This is the right side of a spray robot's sealed body, and it carries one end of the tilting head. Positions are mm back and up from the tilt axis, on the inner face. At the axis sits a 25 × 37 × 7 bearing; 5 mm stop pins at (6.1, ±26.3) take 444 N, 11 mm out. Two bulkheads are held by M5 screws at (85, −37), (85, 17), (295, −35), (295, 9) and 5 mm dowels at (85, −23), (295, −13). Ports and grommets need holes of 15 at (68, −37), 12 at (72.5, −17.5), 25 at (235, −19), 18 at (311, −8.5) and 9 at (307.5, 7.5); an M4 screw at (54.5, −37) holds the port in the first. An air block hangs inside on M4 screws at (135, −20), (165, −20). A side plate with eight M4 screws closes it 30 mm out, on a 0.5 mm gasket. Belly tray, deck and an 8 mm lamp strip join its edges: the tray by M4 screws 150 and 250 back, 5 mm out; the deck by M4 thumb screws 115 and 214.5 back, 13 mm out; the lamp's lead needs a 3.5 mm hole 255 back, 26 mm out. An M3 screw sits in the nose, 15 mm out. Make 40 yearly.

One piece has to hold a bearing in line and form a sealed wall, so the pod is milled from 6061 plate, trough first, and black anodised. A folded box would need a separate bearing carrier and long seams.

The wall toward the body is 4 mm and the rim 7 mm. Along the nose and the top the lamp's rebate leaves 3.5 mm of it for the gasket, which is narrow, but enough where no pressure has to be held. Eight 9 mm bosses carry the plate's threads, with 5.5 mm corner radii that a 10 mm cutter can follow.

Round the bearing the wall thickens to 8 mm: 7 mm for a tight seat and a 1 mm lip. Two lobes of the same height hold the stop pins, which press on them with 444 / (5 × 8) = 11 MPa on average, and about 70 MPa at the mouth, as the load tips them. The dowel holes set the pod to the bulkheads, because the M5 holes have 0.5 mm of play. The tray lies in a 10 mm wide rebate, and the lamp in another along the nose and the top edge.

CAD program (CadQuery, mm):

```python
"""Right pod. The cheek is its round front end, beside the head.

x is the robot's left, y points back, z up. The tilt axis lies at y = -90, z = 169, and the inner face at x = -80.
"""

import math
import cadquery as cq

TILT_Y = -90
TILT_Z = 169
TILT_MAX = 120
PITCH = {3: 0.5, 4: 0.7, 5: 0.8, 6: 1, 8: 1.25}
CLEAR = {3: 3.4, 4: 4.5, 5: 5.5}
LEAD_IN = 0.3
N7 = -0.01
OVERRUN = 3  # the tilt's hard stops lie so many degrees past the controller's limits
NOSE_R, TAIL_R, TAIL_Y, BELLY_Z = 53, 40, 200, 116
NOSE, TAIL = (TILT_Y, TILT_Z), (TAIL_Y, BELLY_Z + TAIL_R)
SLOPE = 2 * math.degrees(math.atan((NOSE_R - TAIL_R) / (TAIL_Y - TILT_Y)))  # of the deck; the belly is level
BAY_X = 80
POD_W = 30
POD_WALL = 4
POD_RIM = 7
POD_CORNER = 5.5
PLATE_X = BAY_X + POD_W
DRUM_STEPS, DRUM_W, DRUM_RUN_OUT = (2.5, 1.5), 8, 50  # the two inner bands of each cheek are a little smaller
LIGHT_W = 8
LIGHT_SUNK = 3.5
LIGHT_END = 172
BOSS_INSET, BOSS_D, BOSS_ANGLES, BOSS_TOP_Y, BOSS_LOW_Y = 8, 9, (140, 220), (-35, 80, 190), (-55, 60, 160)  # side plate's screws
GASKET_GAP = 1
PLATE_GASKET_T = 0.5
BULKHEAD_T = 10
BAY_L = 200
TRAY_T = 2
TRAY_LAP = 10
TRAY_RUN_OUT = 9
TRAY_Z = BELLY_Z + TRAY_T + GASKET_GAP
POD_SCREWS = [(-5, 132), (-5, 186), (205, 134), (205, 178)]
POD_DOWELS, POD_DOWEL = [(-5, 146), (205, 156)], (5, 12)  # they line up the two tilt bearings
GROMMET_AT = (145, 150)
GROMMET_D = 25
PIPE_HOLE_D = 18
WHIP_AT = (-22, 132)
WHIP_HOLE_D = 15
WHIP_SCREW = 13.5
AIR_HOLE = (-17.5, 151.5)
AIR_HOLE_D = 12
FEED_HOLE_D = 9
THUMB_X = 93
THUMB_Y = (25, 125)
CHEMICAL_Y = 221
CHEMICAL_Z = 160.5
AIR_Y = 217.5
AIR_Z = 176.5
AIR_BLOCK_Y = (40, 80)
AIR_BLOCK_Z = (142, 156)
TILT_BEARING = (25, 37, 7)  # 6805
TILT_LIP = 1
TILT_STOP_W = 8
TILT_STOP_R = 27
TILT_STOP_PIN = (5, 14)


def sin(degrees):
    return math.sin(math.radians(degrees))


def cos(degrees):
    return math.cos(math.radians(degrees))


def top_z(y, inset=0):
    """Height of the pods' sloping top."""
    return TILT_Z + (NOSE_R - inset) / cos(SLOPE) - (y - TILT_Y) * sin(SLOPE) / cos(SLOPE)


TAIL_FACE = BAY_L + BULKHEAD_T
BOSSES = ([(TILT_Y + (NOSE_R - BOSS_INSET) * cos(a), TILT_Z + (NOSE_R - BOSS_INSET) * sin(a)) for a in BOSS_ANGLES]
          + [(y, top_z(y, BOSS_INSET)) for y in BOSS_TOP_Y] + [(y, BELLY_Z + BOSS_INSET) for y in BOSS_LOW_Y])
TILT_STOP_SWING = TILT_MAX / 2 + OVERRUN + math.degrees(math.asin((TILT_STOP_W + TILT_STOP_PIN[0]) / 2 / TILT_STOP_R))
TILT_STOPS = [(TILT_Y + TILT_STOP_R * cos(TILT_STOP_SWING), TILT_Z + s * TILT_STOP_R * sin(TILT_STOP_SWING)) for s in (-1, 1)]
PIPE_HOLE = (CHEMICAL_Y, CHEMICAL_Z)
AIR_BLOCK_HOLES = [(y, sum(AIR_BLOCK_Z) / 2) for y in (AIR_BLOCK_Y[0] + 5, AIR_BLOCK_Y[1] - 5)]


def across(x):
    """The plane at x, in which a sketch's coordinates are (y, z)."""
    return cq.Workplane("YZ", origin=(x, 0, 0))


def tap(body, plane, points, d, depth):
    """A blind thread, drilled three pitches deeper."""
    for bore, deep in ((round(d - PITCH[d], 1), depth + 3 * PITCH[d]), (d, depth)):
        body = body.cut(plane.pushPoints(points).circle(bore / 2).extrude(deep))
    return body


def hull(x, *circles):
    """A chain of circles, each (centre, radius), and the tangents between them."""
    def rim(circle, angle):
        (y, z), r = circle
        return y + r * cos(angle), z + r * sin(angle)

    def tangent(a, b):
        (p, ra), (q, rb) = a, b
        way = math.atan2(q[1] - p[1], q[0] - p[0])
        return math.degrees(way - math.acos((ra - rb) / math.dist(p, q)))

    ring = circles + circles[-2:0:-1]  # out along one side and back along the other
    angles = [tangent(a, b) for a, b in zip(ring, ring[1:] + ring[:1])]
    outline = across(x).moveTo(*rim(ring[-1], angles[-1]))
    for circle, start, end in zip(ring, angles[-1:] + angles[:-1], angles):
        middle = start + (end - start) % 360 / 2
        outline = outline.lineTo(*rim(circle, start)).threePointArc(rim(circle, middle), rim(circle, end))
    return outline.close()


def flank(x, more=0):
    """The body's outline in (y, z), grown by more."""
    return hull(x, (NOSE, NOSE_R + more), (TAIL, TAIL_R + more))


def light_band(x, width, centre):
    """A band along the nose and the top of the flank, centre outside it, with round ends."""
    r, half = NOSE_R + centre, width / 2
    small, big = r - half, r + half
    s, c = sin(SLOPE), cos(SLOPE)
    y, z = LIGHT_END, top_z(LIGHT_END, -centre)
    return (
        across(x)
        .moveTo(TILT_Y, TILT_Z - small)
        .threePointArc((TILT_Y - small, TILT_Z), (TILT_Y + small * s, TILT_Z + small * c))
        .lineTo(y - half * s, z - half * c)
        .threePointArc((y + half * c, z - half * s), (y + half * s, z + half * c))
        .lineTo(TILT_Y + big * s, TILT_Z + big * c)
        .threePointArc((TILT_Y - big, TILT_Z), (TILT_Y, TILT_Z - big))
        .threePointArc((TILT_Y + half, TILT_Z - r), (TILT_Y, TILT_Z - small))
        .close()
    )


def trough(x):
    """A pod's hollow, with the bosses of the side plate's screws."""
    hollow = flank(x, -POD_RIM).extrude(-POD_W)
    for y, z in BOSSES:
        rimward = (0, 0, 1 if z > TILT_Z else -1)  # each circle starts inside the rim
        plane = cq.Plane(origin=(x, y, z), xDir=rimward, normal=(-1, 0, 0))
        hollow = hollow.cut(cq.Workplane(plane).circle(BOSS_D / 2).extrude(POD_W))

    def at_boss(edge):
        middle = edge.Center()
        return any(abs(math.dist((middle.y, middle.z), b) - BOSS_D / 2) < 0.01 for b in BOSSES)

    return hollow.edges("|X").filter(at_boss).fillet(POD_CORNER)


floor, face, band = BAY_X + POD_WALL, PLATE_X - PLATE_GASKET_T, DRUM_W / len(DRUM_STEPS)
waist = NOSE_R - DRUM_RUN_OUT * sin(SLOPE / 2) / cos(SLOPE / 2)

part = flank(-face).extrude(face - BAY_X - DRUM_W)
for k, step in enumerate(DRUM_STEPS):
    drum = hull(-BAY_X - k * band, (NOSE, NOSE_R - step), ((TILT_Y + DRUM_RUN_OUT, BELLY_Z + waist), waist), (TAIL, TAIL_R))
    part = part.union(drum.extrude(-band))
part = part.cut(trough(-floor))

# the tray's rebate
part = part.cut(
    across(-BAY_X)
    .center(TAIL_FACE, TRAY_Z - TRAY_RUN_OUT)
    .slot2D(2 * (TAIL_FACE + BULKHEAD_T) + 2 * TRAY_RUN_OUT, 2 * TRAY_RUN_OUT)
    .extrude(-TRAY_LAP)
)
part = part.cut(light_band(-PLATE_X, 2 * LIGHT_SUNK + 3, 1.5).extrude(LIGHT_W))

# the tilt bearing's boss, with two lobes for the tilt stop's pins
boss = BAY_X + TILT_LIP + TILT_BEARING[2]
lobes = [(at, TILT_STOP_PIN[0] + 1) for at in TILT_STOPS]
part = part.union(hull(-floor, lobes[0], (NOSE, (TILT_BEARING[1] + 11) / 2), lobes[1]).extrude(floor - boss))
part = part.cut(across(-boss).pushPoints(TILT_STOPS).circle(TILT_STOP_PIN[0] / 2).extrude(TILT_LIP + TILT_BEARING[2]))

# the bearing's bore, with its lead-in and lip
bore_r, lip_r = (TILT_BEARING[1] + N7) / 2, (TILT_BEARING[1] - 4) / 2
part = part.cut(
    cq.Workplane("XY", origin=(-boss, TILT_Y, TILT_Z))
    .polyline([
        (0, 0),
        (0, bore_r + LEAD_IN),
        (LEAD_IN, bore_r),
        (TILT_BEARING[2], bore_r),
        (TILT_BEARING[2], lip_r),
        (TILT_BEARING[2] + TILT_LIP, lip_r),
        (TILT_BEARING[2] + TILT_LIP, 0),
    ])
    .close()
    .revolve(360, (0, 0), (1, 0))
)

part = tap(part, across(-face), BOSSES, 4, 8)
part = tap(part, cq.Workplane("XY", origin=(0, 0, TRAY_Z)), [(-BAY_X - TRAY_LAP / 2, y) for y in BOSS_LOW_Y[1:]], 4, 6)

for points, d in (
    (POD_SCREWS, CLEAR[5]),
    (POD_DOWELS, POD_DOWEL[0]),
    ([GROMMET_AT], GROMMET_D),
    ([PIPE_HOLE], PIPE_HOLE_D),
    ([WHIP_AT], WHIP_HOLE_D),
    ([(WHIP_AT[0] - WHIP_SCREW, WHIP_AT[1])], 4),
    ([(AIR_Y, AIR_Z)], FEED_HOLE_D),
    ([AIR_HOLE], AIR_HOLE_D),
    (AIR_BLOCK_HOLES, CLEAR[4]),
):
    part = part.cut(across(-floor).pushPoints(points).circle(d / 2).extrude(POD_WALL))

deck = cq.Plane(origin=(0, 0, top_z(0)), xDir=(1, 0, 0), normal=(0, sin(SLOPE), cos(SLOPE)))
part = part.cut(cq.Workplane(deck).pushPoints([(-THUMB_X, y) for y in THUMB_Y]).circle(4 / 2).extrude(-POD_RIM - 0.5))

# for the screw at the cheek's nose
part = part.cut(
    cq.Workplane("XZ", origin=(-BAY_X - POD_W / 2, TILT_Y - NOSE_R, TILT_Z)).circle(3 / 2).extrude(-POD_RIM - 0.5)
)

# the light's lead
part = part.cut(
    cq.Workplane(deck)
    .workplane(offset=-LIGHT_SUNK)
    .pushPoints([(-PLATE_X + LIGHT_W / 2, LIGHT_END - 6)])
    .circle(3.5 / 2)
    .extrude(-POD_RIM)
)

result = part
```
